- Joins a side rail, an end member, a folding arm's bracket and a landing leg at two diagonal corners of a spraying drone's frame.
- Datum: frame centre at the rails' mid-height; x toward the near end, y toward the near side, z up. Seen from above with x to the right, y points down.
- Rail: box 25.4 wide, 57.15 high, wall 2.4 mm, along x at y 180.3, ending at x 236. End member: same box along y at x 292.3, ending at y 118. Both have 5.3 mm screw holes on the centre line of their top and bottom, 10 and 26 mm from the end.
- Arm bracket: flat face centred on (278.5, 194.6, 0), facing 51° from x toward y. Four M5 screws at ±17 across and ±20 mm up, with a 30 mm cable bore. The pattern leans 9° one way at one corner and 9° the other way at the other.
- Leg: three M5 screws from below at (261.3, 172.6), (281.5, 156.3), (265.1, 156.7); seat at z -32.
- Cover: M4 screw from above at (292, 168), seat at z 32.
- Leads and a 12 mm hose turn from the rail and over the end member into the cable bore. Plugs are 13 mm square.
- Load: 420 N lift, 805 mm out from the bracket's face.
- Wet with farm chemicals; 600 a year.

Lift puts 420 N × 0.805 m = 338 N m on the bracket's face, so the block is solid 6061-T6 there, 18 mm thick, with threads 11 mm deep. It is milled, because a face at 51° and cuts from several sides suit neither a sawn profile nor a casting at 600 a year.

Two tongues, 20.3 × 52.05 mm and 34 mm long, enter the tubes with 0.15 mm a side for epoxy. Four M5 screws hold each tongue as well.

The bracket's bolt pattern is drilled twice, leaning 9° either way, so one block serves both corners. Matching holes lie 8.2 mm apart, which leaves 3.2 mm between threads.

A pocket open at the top, 50 mm deep, lets the leads turn. Its 6.6 mm corner radii admit a 12 mm cutter. A 16 × 26 mm slot through the rail's tongue passes the hose and the plugs, and a 35 mm bore leads on into the bracket. The 14 mm floor takes the leg's screws.

Without a drain, liquid would stand 5 mm deep in the pocket before it reached the slot. A 5 mm hole therefore goes through the floor at (250, 180), clear of the leg and with 8.5 mm of metal to its nearest screw.

Sharp edges would chafe the leads and the hose, so those of the pocket, slot and bore are rounded to 1 mm. The pocket's rim is milled so. The edges of the slot and bore run over slanting and curved walls, so they are rounded by hand with a burr, which the model doesn't show. At its lowest the bore lies only 0.5 mm above the floor, and there its edge is blended into the floor.

The model, in CadQuery:

```python
"""Corner B. The origin is the brief's, but y runs the other way here, so the block lies at negative y."""

import math
import cadquery as cq

ROTOR_X, ROTOR_Y = 785, 820
ARM_ANGLE = 51
RAIL_OUT, RAIL_END, RAIL_W, RAIL_H, RAIL_WALL = 193, 236, 25.4, 57.15, 2.4
RAIL_Y = RAIL_OUT - RAIL_W / 2
MEMBER_OUT, MEMBER_END = 305, 118
MEMBER_X = MEMBER_OUT - RAIL_W / 2
TONGUE, TONGUE_PLAY, TONGUE_BORE, TONGUE_SLOT, TONGUE_SCREWS = 34, 0.3, 17, (16, 26), (10, 26)  # the play takes epoxy
CORNER_H, CORNER_FLOOR, CORNER_WALL, CORNER_BORE, MILL_R = 64, -18, 18, 35, 6.6
MOUNT_S = 2
HINGE_ROLL = 9
BRACKET_T = 24.5
BRACKET_BOLTS = (17, 20)
SOCKET_AT = (284, 180)
SOCKET_SCREWS = [(-20, -13), (-20, 13), (-30, 0)]
WING_SCREW = (292, 168)
CORNER_DRAIN, EDGE_R = (250, 180), 1
PITCH = {4: 0.7, 5: 0.8}
UP, DOWN = (0, 0, 1), (0, 0, -1)


def sin(angle):
    return math.sin(math.radians(angle))


def cos(angle):
    return math.cos(math.radians(angle))


def block(x, y, z):
    """A box between the limits on each axis."""
    corner = cq.Workplane("XY", origin=(min(x), min(y), min(z)))
    return corner.box(abs(x[1] - x[0]), abs(y[1] - y[0]), abs(z[1] - z[0]), centered=False)


def drill(at, along, d, depth, tap=0, flat=False):
    """A hole with its drill point. A tapped one has its thread's diameter for the length "tap"."""
    r = (d - PITCH[d] if tap else d) / 2
    wall = [(d / 2, -0.01), (d / 2, tap), (r, tap)] if 0 < tap < depth else [(d / 2, -0.01)]
    r = wall[-1][0]
    tip = 0 if flat else r * math.tan(math.radians(31))
    section = [(0, -0.01), *wall, (r, depth), (0, depth + tip)]
    tool = cq.Workplane("XZ").polyline(section).close().revolve(360, (0, 0, 0), (0, 1, 0))
    return cq.Workplane(obj=tool.val().moved(cq.Plane(origin=at, normal=along).location))


def prism(points, z0, z1):
    """An outline through (x, y, corner radius), raised from z0 to z1."""
    body = cq.Workplane("XY", origin=(0, 0, z0)).polyline([p[:2] for p in points]).close().extrude(z1 - z0)
    for x, y, r in points:
        body = body.edges(cq.selectors.NearestToPointSelector((x, y, (z0 + z1) / 2))).fillet(r)
    return body


def grid(x, y):
    return [(i * x, j * y) for i in (-1, 1) for j in (-1, 1)]


ARM_L = (ROTOR_Y - RAIL_OUT) / sin(ARM_ANGLE)
ARM_X = ROTOR_X - ARM_L * cos(ARM_ANGLE)


def on_corner(s, t):
    """The place in plan before "hand" mirrors it: s along the arm from the rail's outer face, t square to the arm, away from the end member."""
    return ARM_X + s * cos(ARM_ANGLE) - t * sin(ARM_ANGLE), RAIL_OUT + s * sin(ARM_ANGLE) + t * cos(ARM_ANGLE)


TONGUE_HALF = (RAIL_W - 2 * RAIL_WALL - TONGUE_PLAY) / 2
TONGUE_TOP = (RAIL_H - 2 * RAIL_WALL - TONGUE_PLAY) / 2


def on_socket(x, y):
    return SOCKET_AT[0] + x * cos(ARM_ANGLE) - y * sin(ARM_ANGLE), SOCKET_AT[1] + x * sin(ARM_ANGLE) + y * cos(ARM_ANGLE)


def corner_holes(hand):
    """The bracket's bolt pattern stands twice, leaning either way, so that diagonal corners share one block."""
    inward, top = (-cos(ARM_ANGLE), -sin(ARM_ANGLE), 0), CORNER_H / 2
    bolts = [(t * cos(roll) - w * sin(roll), t * sin(roll) + w * cos(roll)) for roll in (-HINGE_ROLL, HINGE_ROLL) for t, w in grid(*BRACKET_BOLTS)]
    holes = [((*on_corner(MOUNT_S, 0), 0), inward, CORNER_BORE, CORNER_WALL + 6, 0, True),
             ((MEMBER_X, MEMBER_END - TONGUE, 0), (0, 1, 0), TONGUE_BORE, TONGUE + 16),
             *[((*on_corner(MOUNT_S, t), w), inward, 5, 13.5, 11) for t, w in bolts],
             *[((x, y, k * TONGUE_TOP), (0, 0, -k), 5, 13.5, 11) for back in TONGUE_SCREWS for x, y in ((RAIL_END - back, RAIL_Y), (MEMBER_X, MEMBER_END - back)) for k in (-1, 1)],
             *[((*on_socket(x, y), -top), UP, 5, top + CORNER_FLOOR + 3, top + CORNER_FLOOR + 3) for x, y in SOCKET_SCREWS],
             ((*WING_SCREW, top), DOWN, 4, 11.5, 9),
             ((*CORNER_DRAIN, -top), UP, 5, top + CORNER_FLOOR + 3)]
    return [((at[0], hand * at[1], at[2]), (along[0], hand * along[1], along[2]), *size) for at, along, *size in holes]


def corner_plan(hand):
    rail, member = (RAIL_Y - TONGUE_HALF, RAIL_Y + TONGUE_HALF), (MEMBER_X - TONGUE_HALF, MEMBER_X + TONGUE_HALF)
    lip = on_corner(MOUNT_S, BRACKET_T + 1.5)
    plan = [(RAIL_END - TONGUE, rail[0], 2), (242, rail[0], MILL_R), (member[0], 128, MILL_R), (member[0], MEMBER_END - TONGUE, 2), (member[1], MEMBER_END - TONGUE, 2),
            (member[1], lip[1] - (member[1] - lip[0]) / math.tan(math.radians(ARM_ANGLE)), 3), (*lip, 1),
            (lip[0] - (lip[1] - rail[1]) / math.tan(math.radians(ARM_ANGLE)), rail[1], MILL_R), (RAIL_END - TONGUE, rail[1], 2)]
    return [(x, hand * y, r) for x, y, r in plan]


def corner_pocket(hand):
    near, far = on_corner(MOUNT_S - CORNER_WALL, 10), on_corner(MOUNT_S - CORNER_WALL, -40)
    return [(x, hand * y, MILL_R) for x, y in (near, far, (far[0], MEMBER_END - 2), (RAIL_END - 5, near[1]))]


SLOT_END = RAIL_END + 12


def tongue_slot(hand):
    """The way into the rail, for the hose and for the leads with their plugs on."""
    return cq.Workplane("YZ").center(hand * RAIL_Y, 0).slot2D(*TONGUE_SLOT[::-1], 90).extrude(SLOT_END)


hand = -1

corner = prism(corner_plan(hand), -CORNER_H / 2, CORNER_H / 2)
for k in (-1, 1):
    corner = corner.cut(block((0, RAIL_END), (0, hand * 300), (k * TONGUE_TOP, k * 50)))
    corner = corner.cut(block((0, 400), (0, hand * MEMBER_END), (k * TONGUE_TOP, k * 50)))
corner = corner.cut(prism(corner_pocket(hand), CORNER_FLOOR, CORNER_H))
# The leads bend over the pocket's rim. The slot's and the bore's edges are rounded to match by hand, which is not drawn
rim = corner.faces(">Z").val().innerWires()[0].Edges()
corner = corner.newObject(rim).fillet(EDGE_R)
corner = corner.cut(tongue_slot(hand))
for hole in corner_holes(hand):
    corner = corner.cut(drill(*hole))

result = corner
```
